Seen from above, this propeller turns anticlockwise and lifts a quarter of a 26 g quadcopter: 6.5 g at about 27,000 rpm, and up to 11 g at 35,000 rpm. Its motor, rated at 0.35 mN m with a 0.6 mN m peak, has a plain 0.8 mm shaft that stands 5.0 mm above the motor's face. A fixed cap reaches 1.0 mm above that face, the nearest guard post stands 20.6 mm from the axis, the next propeller's axis is 41.4 mm away, and the guard's top is 7.0 mm above the face. It is pressed on by hand, must stay on in flight, and will strike the guard now and then. 400,000 a year.

At a given thrust the torque grows with the diameter, and at 37 mm I estimate 0.33 mN m in hover, just inside the motor's rating. That size also leaves 2.1 mm to the post and 4.4 mm to a like neighbour.

Two blades twist from 32° at the axis to 15° at the tip, because the tip moves faster through the same downflow. The chord is widest, 6.9 mm, at 10 mm radius. Polypropylene bends at a strike and springs back. The blades are 0.8 mm thick in the middle with blunt 0.5 mm edges, so that they fill in the mould, and the edges stand upright where its halves meet.

The hub's bore is 0.75 mm, held to ±0.03 mm, so it always grips the 0.8 mm shaft, over about 3 mm of length. The hub's foot clears the cap by 0.5 mm, and its round top ends 0.5 mm below the guard's.

The model, in CadQuery:

```python
"""Propeller CCW. z = 0 is the foot of its hub, 1.5 mm above the motor's face; MOTOR_TOP_Z and PROP_Z are the heights of that face and that foot in the whole craft."""

import math
import cadquery as cq

MOTOR_TOP_Z = 21.0
SHAFT_L = 5.0
PROP_Z = 22.5
HUB_D, HUB_FOOT_D, HUB_H = 3.0, 2.4, 5.0
PROP_BORE = 0.75
BLADE = [(0.4, 2.2), (2, 3.7), (4, 5.2), (7, 6.5), (10, 6.9), (13, 6.4), (15.5, 5.2), (17, 3.8), (17.9, 2.5), (18.5, 0.9)]  # radius, chord
ROOT_PITCH, TIP_PITCH, ROOT_Z, TIP_Z = 32, 15, 1.7, 2.4
BLADE_T, BLADE_EDGE = 0.8, 0.5


def turned(profile):
    """A solid of revolution about z from (radius, z) corners."""
    return cq.Workplane("XZ").polyline(profile).close().revolve(360, (0, 0, 0), (0, 1, 0))


def chord_plane(r):
    """The blade's section plane at radius r: x along the chord toward the leading edge of an anticlockwise blade."""
    f = r / BLADE[-1][0]
    pitch = math.radians(ROOT_PITCH + (TIP_PITCH - ROOT_PITCH) * f)
    return cq.Plane(
        origin=(r, 0, ROOT_Z + (TIP_Z - ROOT_Z) * f),
        xDir=(0, math.cos(pitch), math.sin(pitch)),
        normal=(1, 0, 0),
    )


def propeller():
    sections = []
    for r, chord in BLADE:
        plane, edge = chord_plane(r), BLADE_EDGE / 2
        lean = edge * plane.xDir.z / plane.xDir.y  # the edges stand upright
        crown = (BLADE_T - BLADE_EDGE) * min(chord / 3, 1)
        nose, tail = (chord / 2 + lean, edge), (-chord / 2 + lean, edge)
        section = (
            cq.Workplane(plane)
            .moveTo(*tail)
            .lineTo(-chord / 2 - lean, -edge)
            .lineTo(chord / 2 - lean, -edge)
            .lineTo(*nose)
            .threePointArc((lean, edge + crown), tail)
            .close()
        )
        sections.append(section.val())
    blade = cq.Workplane(obj=cq.Solid.makeLoft(sections))

    ball_z = HUB_H - HUB_D / 2
    hub = (
        cq.Workplane("XZ")
        .moveTo(0, HUB_H)
        .lineTo(0, 0)
        .lineTo(HUB_FOOT_D / 2, 0)
        .lineTo(HUB_D / 2, 0.9)
        .lineTo(HUB_D / 2, ball_z)
        .tangentArcPoint((0, HUB_H), relative=False)
        .close()
        .revolve(360, (0, 0, 0), (0, 1, 0))
    )
    return (
        hub.union(blade)
        .union(blade.rotate((0, 0, 0), (0, 0, 1), 180))
        .cut(propeller_bore())
    )


def propeller_bore():
    depth = MOTOR_TOP_Z + SHAFT_L - PROP_Z
    return turned([(0, 0), (PROP_BORE / 2 + 0.2, 0), (PROP_BORE / 2, 0.3), (PROP_BORE / 2, depth), (0, depth)])


result = propeller()
```
